We want the open side of each track closed, so that hands, rope and branches stay away from the wheels inside the belt.

Take the line through the two end wheels' axes as the datum, with its middle as zero. The wheels are 888 mm apart. The belt's inner face runs 104 mm above and below that line and round both ends. Four round posts of 20 mm come out from the frame at 285 mm to either side of zero, two of them 53 mm above the line and two 52 below. Their square ends stand 16 mm outside the belt's edge. An M10 screw from the frame's inner side holds each post, so the posts can come off together with the cover.

Nothing may touch the moving belt, and the cover may stand at most 75 mm outside its edge. Silt must be able to fall out round it. Crews grip and brush against it. Make 80 a year.

Nothing loads this part but knocks and hands, so 4 mm S235 sheet does, laser cut and folded once.

The outline is a long oval, 1,054 mm by 184 before the fold. The belt's opening is 1,096 by 208, so a gap for silt remains all round. Seen square on, it is 12 mm wide along the sides and 21 at the ends. But the sheet also stands outside the belt's edge, so the true opening is 17 mm along the top, 20 along the bottom and 26 at the ends. Fingers can still reach the wheels there, and at the ends a slim hand can too. Silt needs the gap, so the cover can't be the only guard: the drive must be shut off before anyone comes within reach of the tracks.

A long flat sheet is floppy at its upper edge. I fold that edge inward by 30° over about 22 mm, which stiffens it and turns the cut edge away from people. The lip stays over 5 mm outside the belt's edge, and its corners are cut back where the round ends begin.

The sheet is welded to the posts' ends, so its face has no screws to catch a rope. It is whole, too: the cover is painted yellow, and the two chevrons at each end are stencilled on in black, 75 mm long and 92 high, with their points 372 and 428 mm from zero. Cut through, each would open to 17 mm near its point, where a finger or a rope's end goes in, and the driven wheel's screws turn only 75 mm behind the face. ISO 13857 asks for 120 mm behind such an opening. All cut edges are broken by 0.4 mm, by hand, since the sheet is over a metre long.

The part in build123d (millimetres):

```python
"""Track cover."""

from itertools import pairwise
from math import atan2, cos, degrees, dist, radians, sin, tan
from build123d import *

SIDES = (-1, 1)
EDGE_BREAK = 0.4  # on cut edges that a hand meets


def polar(r, angle, centre=(0, 0)):
    return (centre[0] + r * cos(radians(angle)), centre[1] + r * sin(radians(angle)))


def heading(a, b):
    return degrees(atan2(b[1] - a[1], b[0] - a[0]))


COVER_T = 4
COVER_X = 435
COVER_R = 92
COVER_FOLD = 71
COVER_ANGLE = 30


def face_of(steps):
    """A face through (start, middle of an arc or None, end) steps, with straight lines between them."""
    edges = []
    for (a, mid, b), (c, _, _) in pairwise([*steps, steps[0]]):
        if mid:
            edges.append(Edge.make_three_point_arc(a, mid, b))
        if dist(b, c) > 1e-4:
            edges.append(Edge.make_line(b, c))
    face = Face(Wire(edges))
    return face if face.normal_at().Z > 0 else -face


def turn_at(a, b, c):
    return (heading(b, c) - heading(a, b) + 180) % 360 - 180


def rounded(points):
    """A polygon of (x, y) or (x, y, corner radius)."""
    steps = []
    for a, b, c in zip([points[-1], *points], points, [*points[1:], points[0]]):
        r, turn, way = (b[2] if len(b) > 2 else 0), turn_at(a, b, c), heading(a, b)
        start, hand = polar(-r * tan(radians(abs(turn) / 2)), way, b), 90 if turn > 0 else -90
        centre = polar(r, way + hand, start)
        steps.append((start, polar(r, way - hand + turn / 2, centre) if r else None, polar(r, way - hand + turn, centre)))
    return face_of(steps)


def inset(points, t, closed=False):
    """The line that lies t to the left of (x, y, radius) points, which turn left."""
    out = []
    for k, b in enumerate(points):
        a, c = points[k - 1], points[(k + 1) % len(points)]
        if closed or 0 < k < len(points) - 1:
            turn = turn_at(a, b, c)
            out.append((*polar(t / cos(radians(turn / 2)), heading(a, b) + 90 + turn / 2, b), b[2] - t))
        else:
            out.append(polar(t, (heading(a, b) if k else heading(b, c)) + 90, b))
    return out


def folded(points, t):
    """Section of a sheet whose outside runs through points, with the outer radius at each bend."""
    return rounded([*points, *inset(points, t)[::-1]])


def cut_faces(sheet, t):
    return [face for face in sheet.faces() if any(abs(edge.length - t) < 0.01 for edge in face.edges())]


def cut_edges(faces, t):
    """Where cut faces of a sheet t thick meet its two sides."""
    return [edge for face in faces for edge in face.edges() if edge.length > 1.1 * t]


COVER_LIP = COVER_R - COVER_FOLD + 1
COVER = [(0, -COVER_R), (0, COVER_FOLD, 2 * COVER_T), polar(COVER_LIP, 90 + COVER_ANGLE, (0, COVER_FOLD))]


def folded_cover():
    """Its face lies in x = 0, and it is long along z. The chevrons are painted on, so that no finger gets through."""
    fold = COVER_FOLD - 2 * COVER_T * tan(radians(COVER_ANGLE / 2))
    reach = COVER_X + (COVER_R**2 - fold**2) ** 0.5
    lip = Plane((0, COVER_FOLD, 0), x_dir=(0, 0, 1), z_dir=(-cos(radians(COVER_ANGLE)), -sin(radians(COVER_ANGLE)), 0))
    with BuildPart() as piece:
        extrude(folded(COVER, COVER_T), amount=reach, both=True)
        with BuildSketch(Plane.ZY):
            SlotCenterToCenter(2 * COVER_X, 2 * COVER_R)
            with Locations((0, fold)):
                Rectangle(4 * COVER_X, COVER_R, align=(Align.CENTER, Align.MIN), mode=Mode.SUBTRACT)
        face = extrude(amount=COVER_T, mode=Mode.PRIVATE)
        with Locations((0, fold, 0)):
            Box(20, 2 * COVER_R, 4 * COVER_X, align=(Align.CENTER, Align.MAX, Align.CENTER), mode=Mode.SUBTRACT)
        add(face)
        for s in SIDES:
            corner = rounded([(s * reach, COVER_FOLD - fold + 1), (s * (reach + 5), COVER_LIP + 1), (s * (COVER_X + 15), COVER_LIP + 1)])
            extrude(lip * corner, amount=2 * COVER_T, both=True, mode=Mode.SUBTRACT)
    return piece.part


with BuildPart() as piece:
    add(folded_cover())
    chamfer(cut_edges(cut_faces(piece, COVER_T), COVER_T), EDGE_BREAK)

result = piece.part
```
